- Sets a steered drive unit upright under a welded frame whose pads aren't milled. One goes at each of the unit's four bolts.
- Bolts: M16, at x = ±258 and y = ±170 from the steering axis.
- Above: a pad 80 mm wide, centred on the bolts. Below: the unit's faced plate, which ends at x = ±288.
- Gap to fill: nominally 1 mm, anywhere from 0.3 to 2 mm.
- It stays clamped by the full bolt preload, about 80 kN, and must not creep or rust away.
- Fitters choose and swap it by hand. 160 a year at the nominal thickness.

The thickness does the work, so the part is a flat piece cut from sheet of whatever gauge the gap asks; 1 mm is the nominal one. Over 340 mm between bolts, a change of 0.1 mm tilts the axis by 0.017°.

The unit's plate ends 30 mm outside the bolt, which allows a width of 60 mm. With 80 mm of length and a 17.5 mm hole the area is about 4,540 mm², and 80 kN presses it with 18 MPa on average. The load gathers round the bolt: from the 24 mm head it spreads through 19 mm of plate to a circle of about 46 mm, and presses there with about 56 MPa, still far below the yield of S235. Steel doesn't creep under that, as a plastic shim would.

Laser cutting makes every gauge from one drawing with no tool. The corners have a 5 mm radius and the blanks are tumbled, since they are handled. Zinc plating keeps out rust and adds only hundredths to the thickness.

The part in build123d (millimetres):

```python
"""Drive shim. The origin is on its bolt's axis, not the steering axis; the lower face is z = 0."""

from build123d import *

CAGE_FACING = 1  # the unit's plate is faced so deep for the shims
DRIVE_SHIM, DRIVE_SHIM_T = (60, 80), CAGE_FACING  # one at each bolt; chosen, 0.3 to 2, to set the steering axis upright under the welded pads
CLEAR = {3: 3.4, 4: 4.5, 5: 5.5, 6: 6.6, 8: 9, 10: 11, 12: 13.5, 16: 17.5}
CUT = Mode.SUBTRACT


def holes(d, depth, places):
    with Locations(*places):
        Cylinder(d / 2, depth, align=(Align.CENTER, Align.CENTER, Align.MAX), mode=CUT)


def z_at(z):
    return [Pos(0, 0, z)]


with BuildPart() as shim:
    with BuildSketch():
        RectangleRounded(*DRIVE_SHIM, 5)
    extrude(amount=DRIVE_SHIM_T)
    holes(CLEAR[16], DRIVE_SHIM_T, z_at(DRIVE_SHIM_T))

result = shim.part
```
